Six motors and their boards roll inside a fixed housing on a surgical arm. We need its long outer wall, 80 a year.

Datum: the shell's front edge on the roll axis; distances run backward.

- Front: it screws onto a ring with a 104 mm male thread, about 12 mm long, and must end up the right way round. Its front edge comes home against an acrylic light ring, 106.2 mm inside and 111 mm outside, and clamps it.
- Rear: a cap 108 mm across meets the shell's end at 295 mm. Its spigot, 102.9 mm across, reaches 12 mm inside; four radial M3 screws hold it at 288 mm, at 45° to the vertical.
- Two push buttons at 227 and 259 mm, 45° right of the top as seen from the rear. Each screws into the wall by an M16 x 1 thread, 4 mm long, without a nut.
- Two lead clips inside, at 243 and 276 mm, each held by two M3 screws 16° either side of the buttons' line. They are made to suit the bore.
- Rolling parts fill 88 mm across; fixed leads need 6 mm of depth outside 90 mm.
- The beam lies 70 mm below the axis.

A long, thin, round wall is already there in drawn tube. I take 6061-T6, 108 mm outside to run flush with the cap, and turn only the ends.

The bore is 102 mm. That leaves 6 mm outside the 90 mm line for the fixed leads, and a 3 mm wall. At the front it is threaded to 104 mm over 14 mm, where 2 mm of wall remain. At the rear it is bored to 103 mm, 14 mm deep, so the cap's spigot slides in with 0.1 mm of play and doesn't bottom.

A thread leaves the final angle to chance. So each shell is first screwed home on its own ring, against its own light ring, and marked at the top, and the drill jig is set to that mark. Then the two button holes, the four holes for the cap and the four for the clips are drilled, the screw holes at 3.4 mm. The button holes are drilled at 15 mm and tapped M16 x 1; the program draws them at the thread's full 16 mm.

CAD program (FreeCAD, mm):

```python
"""Motor shell. z runs forward along the roll axis, y up, and x to the left as seen from the rear; the front edge is at z = -5."""

import math
import FreeCAD as App
import Part
from FreeCAD import Vector

CLEAR = {2.5: 2.9, 3: 3.4, 4: 4.5, 5: 5.5, 6: 6.6, 8: 9}


def polar(radius, angle, z=0):
    return Vector(radius * math.cos(math.radians(angle)), radius * math.sin(math.radians(angle)), z)


def around(radius, count, z=0, start=0):
    return [polar(radius, start + k * 360 / count, z) for k in range(count)]


SHELL_R = 54
SHELL_BORE = 102
SHELL_END = -300
CAP_SCREWS = around(SHELL_R, 4, -293, 45)
SHELL_PROFILE = [(51.5, SHELL_END), (SHELL_R, SHELL_END), (SHELL_R, -5), (52, -5), (52, -19), (SHELL_BORE / 2, -19), (SHELL_BORE / 2, -286), (51.5, -286)]
BUTTON_ANGLE = 135
FEED_BUTTONS = [polar(SHELL_R, BUTTON_ANGLE, z) for z in (-232, -264)]  # in and out
CLIP_Z = (-248, -281)
CLIP_SCREW_ANGLES = (-16, 16)
CLIP_SCREWS = [polar(SHELL_R, BUTTON_ANGLE + a, z) for z in CLIP_Z for a in CLIP_SCREW_ANGLES]


def turned(points):
    """An outline in r, z, revolved about z."""
    corners = [Vector(r, 0, z) for r, z in points]
    face = Part.Face(Part.makePolygon(corners + corners[:1]))
    return face.revolve(Vector(0, 0, 0), Vector(0, 0, 1), 360)


def drilled(point, d, depth, proud):
    """A drill towards the axis, starting proud of the point."""
    way = Vector(point.x, point.y, 0)
    way.normalize()
    return Part.makeCylinder(d / 2, depth, point + way * proud, way * -1)


shell = turned(SHELL_PROFILE)
holes = [drilled(seat, 16, 7, 1) for seat in FEED_BUTTONS]
holes += [drilled(p, CLEAR[3], 8, 4) for p in CAP_SCREWS + CLIP_SCREWS]
shell = shell.cut(holes)

result = shell
Part.show(result)
```
